The outer side of each frame member on a moulding robot has a shallow channel with adjusting screws in its floor, and a cover has to close it along all 1290 mm. From the member's face inwards, the channel is 72 mm wide to a depth of 2.5 mm, then 73.6 mm wide to its floor at 4.5 mm; the screws end flush with the floor. The frame's end plates, already screwed on when the cover goes in, shut the channel at both ends. The cover is in plain view, gets knocked by hands and tools, and must come off when the guide is readjusted. Two go on each robot, which makes 400 a year, in halls at 10 to 40 °C.

A knock in the middle of a 72 mm span would dent a thin plastic cover, so this one is extruded in 6063-T6, cut to length and painted on its outside. It clips in without screws: a barb on each edge reaches 0.5 mm under the channel's lip, so the cover must narrow by 1 mm on its way in.

That decides the shape. A flat cover with a 1.5 mm wall would bend only through its short legs, reach about 320 MPa and stay bent. Arched 6 mm outwards, the same wall closes by 1 mm at about 150 MPa by my estimate, under the alloy's proof stress. It is pressed in from one end, a little at a time.

The legs stop 0.25 mm above the floor, and each edge has 0.05 mm of play in the channel's mouth.

Extrusion doesn't hold that play by itself: widths of 72 mm vary by about 0.4 mm either way, in the mouth as in the cover. A cover 0.5 mm too narrow for its mouth can slip off one lip; one 0.5 mm too wide must close by 1.5 mm, at about 225 MPa, and stays bent. So I have the cover's die corrected to the members as extruded, until the play of both edges together, paint included, lies between 0 and 0.3 mm, and each batch tried in an offcut of its members. Each barb then keeps at least 0.25 mm under its lip, and the cover closes by 1.1 mm at most, at about 165 MPa, just under the proof stress.

If the cover were exactly as long as the space between the end plates, a saw cut slightly long would keep it out. So it is cut to 1289 mm, give or take 0.5 mm, which leaves 0.5 to 1.5 mm open at its ends, both together.

CAD program (OpenSCAD, mm):

```openscad
// Member cover.

$fn = 96;

FRAME_FRONT = -865;
FRAME_REAR = 425;
SLOT_LIP = 2.5;
SLOT_DEPTH = 4.5;
CHANNEL_W = 72;
CROWN = 6;
CHANNEL_COVER_T = 1.5;
CLIP_PLAY = 0.05;  // the die is corrected to the members as extruded: 0 to 0.3 for both edges together
BARB_PLAY = 0.25;
BARB = 0.5;
MEMBER_L = FRAME_REAR - FRAME_FRONT;
END_PLAY = 1;  // between the frame's end plates, for a saw cut within 0.5 either way

length = MEMBER_L - END_PLAY;

// The barbed leg of a clip-in cover on the side x > 0, from below the mouth down to the foot.
function clip_leg(width, t) =
    let (edge = width / 2 - CLIP_PLAY, catch = -SLOT_LIP - BARB_PLAY, foot = BARB_PLAY - SLOT_DEPTH)
    [[edge, catch], [width / 2 + BARB, catch], [edge - 0.1, foot], [edge - t, foot]];

// An arc from [x, y] over [0, crown] to [-x, y].
function crown_arc(x, y, crown) =
    let (h = crown - y, r = (x * x + h * h) / (2 * h), a = asin(x / r))
    [for (i = [0:$fn])
        let (t = a * (1 - 2 * i / $fn))
        [r * sin(t), crown - r + r * cos(t)]];

function reversed(points) = [for (i = [len(points) - 1:-1:0]) points[i]];

module channel_cover_section() {
    edge = CHANNEL_W / 2 - CLIP_PLAY;
    leg = clip_leg(CHANNEL_W, CHANNEL_COVER_T);
    other = [for (p = leg) [-p[0], p[1]]];
    polygon(concat(
        crown_arc(edge, 0, CROWN),
        other,
        reversed(crown_arc(edge - CHANNEL_COVER_T, -1, CROWN - CHANNEL_COVER_T)),
        reversed(leg)
    ));
}

linear_extrude(height = length)
    channel_cover_section();
```
